Design the frame that crosses the fuel bay of a small petrol aircraft and ties its wing mounting to its main wheels. Heights are from the underside of the tank's tray.

- The shell is about 237 mm wide inside, with its floor at -43. A band 16 mm wide and 1 mm thick lies over the seam along the middle of that floor. The wing plate, 6 mm thick, has its underside at +176 and slots for two 20 mm tabs at ±48 mm.
- Two 12 × 12 mm hangers pass through at ±80 mm, tops at +152. Each pulls up with about 600 N at 4 g.
- The landing gear plate, 9 mm thick, has its underside at -30 and two 20 mm tabs at ±32 mm. It pushes up with 257 N.
- The tank, 120 mm wide and up to +109, passes through. So do its 148 mm tray and a 5 mm hose at 72 mm, height 9.
- Leads pass at ±40 mm, height 137, and within 27 mm of the middle at 164 to 168.
- Longerons: 12 × 8 mm at ±90, tops at 0; 8 × 12 mm with inner faces at ±107.5, centred at +117.
- Petrol may spill. Two a year.

Most of the middle has to be open, so the loads go up the two sides. The frame is 6 mm plywood, laser cut and varnished against fuel.

The main opening is 128 mm wide, 4 mm clear of the tank on each side, and reaches +142 to take the two outer leads. Its foot widens to 158 mm for the tray and the hose. A 60 mm channel in the top edge takes the middle leads, and a 16 mm bridge remains between channel and opening.

The hangers run in closed slots, so they pull against solid wood. There is 24 mm above each: 600 N / (2 × 24 × 6 mm²) = 2.1 MPa in shear.

Two 20 mm tabs on the top edge enter the wing plate and locate it. Slots for the gear plate and lower longerons and notches for the upper ones have 0.2 mm of play for glue.

The part in FreeCAD (millimetres):

```python
"""Tank frame, seen from behind: x across, y up. The underside of the tank's tray is at y = 240."""

import math

import FreeCAD as App
import Part
from FreeCAD import Vector

SIDES = (-1, 1)  # left, right
PLY_THICK = 6
PLY_FIREWALL = 9
SLOT_PLAY = 0.2  # of a slot or notch
POD_ROWS = [(0, 4, 257, 265, 2, 2), (3, 16, 245, 278, 2, 2), (12, 31, 233, 296, 2.1, 2.2), (50, 60, 218, 327, 2.3, 2.6),
            (110, 83, 206, 359, 2.5, 3), (200, 102, 197, 394, 2.7, 3.5), (300, 113, 193, 420, 2.9, 4), (400, 118, 191, 441, 3, 4.3),
            (520, 120, 190, 455, 3, 4.5), (700, 120, 190, 467, 3, 4.5), (900, 120, 191, 473, 3, 4.5), (1070, 120, 193, 476, 3.2, 4.5),
            (1200, 120, 196, 473, 3.4, 4.5), (1270, 119, 198, 468, 3.7, 4.5), (1340, 114, 209, 460, 4, 4.5), (1430, 100, 237, 447, 4.5, 4.5),
            (1534, 80, 272, 431, 5, 4.5), (1640, 59, 308, 415, 5, 4.5)]
POD_WALL = 1.45
POD_DRAFT = 2  # from the seam of the halves
POD_GLUE = 0.15
BAND = (16, 1)  # bonded over the seam from inside
BANDS = {"Back seam band": (90, (45, 466)), "Nose seam band": (-90, (45, 366)), "Fore seam band": (-90, (390, 584)),
         "Mid seam band": (-90, (616, 1196)), "Aft seam band": (-90, (1284, 1460))}  # angle, ends
TANK_FRAME_X = 1190
FLOOR_Z = 240
RAIL = (12, 8)
RAIL_Y = 90
SILL, SILL_Y, SILL_Z = (8, 12), 111.5, 357
TAB = 20
HANGER = 12
HANGER_Z = 392
TANK_WAY = (64, 356)
LEAD_CHANNEL = (30, 398)
WING_Z = 422
WING_BOLT_Y = 80
BOW_Z = 210


def sin(degrees):
    return math.sin(math.radians(degrees))


def cos(degrees):
    return math.cos(math.radians(degrees))


def tan(degrees):
    return math.tan(math.radians(degrees))


def middle(pair):
    return (pair[0] + pair[1]) / 2


def extent(pair):
    return pair[1] - pair[0]


def about(centre, size):
    return centre - size / 2, centre + size / 2


def panel(across, up, radius=0):
    """A rectangular plate from and to the given coordinates."""
    across, up = sorted(across), sorted(up)
    plate = Part.makeBox(extent(across), extent(up), PLY_THICK, Vector(across[0], up[0], -PLY_THICK / 2))
    if radius:
        plate = plate.makeFillet(radius, [e for e in plate.Edges if e.BoundBox.ZLength > PLY_THICK / 2])
    return plate


def pod_row(x):
    """Half width, belly, back and fullness at x, on curves that never overshoot the rows."""
    roots = [math.sqrt(row[0] + 0.2) for row in POD_ROWS]
    rates = [[(v - u) / (q - p) for u, v in zip(a[1:], b[1:])] for a, b, p, q in zip(POD_ROWS, POD_ROWS[1:], roots, roots[1:])]
    slopes = [rates[0], *([2 * p * q / (p + q) if p * q > 0 else 0 for p, q in zip(a, b)] for a, b in zip(rates, rates[1:])), rates[-1]]
    root = math.sqrt(x + 0.2)
    k = min(max(sum(r <= root for r in roots) - 1, 0), len(rates) - 1)
    h = roots[k + 1] - roots[k]
    t = (root - roots[k]) / h
    return [(1 + 2 * t) * (1 - t) ** 2 * a + t * (1 - t) ** 2 * h * p + t * t * (3 - 2 * t) * b + t * t * (t - 1) * h * q
            for a, b, p, q in zip(POD_ROWS[k][1:], POD_ROWS[k + 1][1:], slopes[k], slopes[k + 1])]


def pod_point(x, angle):
    """On the right half's outside; the angle runs from -90 at the belly to 90 on the back."""
    half, belly, back, upper, lower = pod_row(x)
    n = upper if angle > 0 else lower
    r = (abs(cos(angle)) ** n + abs(sin(angle)) ** n) ** (-1 / n)
    y = half * r * cos(angle)
    return Vector(x, y, (belly + back) / 2 + ((back - belly) / 2 - y * tan(POD_DRAFT)) * r * sin(angle))


def pod_normal(x, angle):
    around = pod_point(x, min(angle + 0.01, 90)) - pod_point(x, max(angle - 0.01, -90))
    normal = around.cross(pod_point(x + 0.01, angle) - pod_point(x - 0.01, angle))
    normal.normalize()
    return normal


def pod_points(x, inset=0.0):
    """The right half's outline, inset under the outside."""
    angles = [7.5 * k for k in range(-12, 13)]
    normals = [pod_normal(x, a) for a in angles]
    return [pod_point(x, a) - Vector(0, n.y, n.z) * (inset / (1 - n.x ** 2)) for a, n in zip(angles, normals)]


def frame_outline(x0, x1):
    """The largest square-edged plate that stands in the pod between x0 and x1."""
    fore, aft = (pod_points(x, POD_WALL + POD_GLUE) for x in (x0, x1))
    points = []
    for k, (a, b) in enumerate(zip(fore, aft)):
        out = pod_normal(x0, 7.5 * (k - 12))
        p = b if (b.y - a.y) * out.y + (b.z - a.z) * out.z < 0 else a
        points.append(Vector(p.y if 0 < k < len(fore) - 1 else 0, p.z, 0))
    curve = Part.BSplineCurve()
    curve.interpolate(Points=points, Parameters=[float(k) for k in range(len(points))])
    right = curve.toShape()
    left = right.mirror(Vector(0, 0, 0), Vector(1, 0, 0))
    return Part.Face(Part.Wire([right, left]))


def band_point(band_angle, x):
    """Seen from the side, on the outer face of a seam band, whose edges lie just under the wall: the point and the way aft."""
    _, belly, back, *_ = pod_row(x)
    angle = math.copysign(math.degrees(math.atan2(back - belly, BAND[0])), band_angle)
    fore, here, aft = (Vector(p.x, p.z, 0) for p in (pod_point(x + d, angle) for d in (-0.5, 0, 0.5)))
    along = aft - fore
    along.normalize()
    inward = App.Rotation(Vector(0, 0, 1), -band_angle).multVec(along)
    return here + inward * (POD_WALL + POD_GLUE), along


WING_PLATE_Z = WING_Z - PLY_THICK
GEAR_TABS = (-32, 32)
WING_TABS = (-48, 48)


def slots(*places):
    """Slots for tabs, each given by its extent across and up."""
    return [panel(about(middle(across), abs(extent(across)) + SLOT_PLAY), about(middle(up), abs(extent(up)) + SLOT_PLAY))
            for across, up in places]


def level_slots(tabs, z, thickness):
    return slots(*[(about(y, TAB), (z, z + thickness)) for y in tabs])


def rail_slots():
    return slots(*[(about(side * RAIL_Y, RAIL[0]), (FLOOR_Z - RAIL[1], FLOOR_Z)) for side in SIDES])


def longeron_slots():
    return rail_slots() + slots(*[((side * (SILL_Y - SILL[0] / 2), side * 130), about(SILL_Z, SILL[1])) for side in SIDES])


def frame_blank(x):
    """A frame's blank, notched for the seam bands that pass it."""
    faces = about(x, PLY_THICK)
    outline = frame_outline(*faces)
    half = Vector(0, 0, PLY_THICK / 2)
    blank = outline.extrude(half).fuse(outline.extrude(half * -1))
    for angle, ends in BANDS.values():
        if ends[0] < faces[1] and faces[0] < ends[1]:
            out = math.copysign(1, angle)
            point, along = band_point(angle, x)
            depth = (BAND[1] + 0.3 + abs(along.y) * PLY_THICK / 2) / along.x
            blank = blank.cut(panel(about(0, BAND[0] + SLOT_PLAY), (point.y - out * depth, point.y + out * 5)))
    return blank


def wing_frame(x, hanger):
    """A frame that joins the gear plate to the wing plate; the hangers are that deep where they pass it."""
    plate = frame_blank(x).cut(panel((-150, 150), (WING_PLATE_Z, 500)))
    plate = plate.fuse([panel(about(y, TAB), (WING_PLATE_Z, WING_Z - 0.2)) for y in WING_TABS]).removeSplitter()
    openings = level_slots(GEAR_TABS, BOW_Z, PLY_FIREWALL)
    openings += longeron_slots()
    openings += slots(*[(about(side * WING_BOLT_Y, HANGER), (HANGER_Z - hanger, HANGER_Z)) for side in SIDES])
    return plate.cut(openings)


frame = wing_frame(TANK_FRAME_X, HANGER)
frame = frame.cut(panel(about(0, 2 * TANK_WAY[0]), (FLOOR_Z, 382), 8))
frame = frame.cut(panel((-79, 79), (FLOOR_Z, 262), 4))  # the tray and the feed hose
frame = frame.cut(panel(about(0, 2 * LEAD_CHANNEL[0]), (LEAD_CHANNEL[1], 500), 4))

result = frame.removeSplitter()
Part.show(result)
```
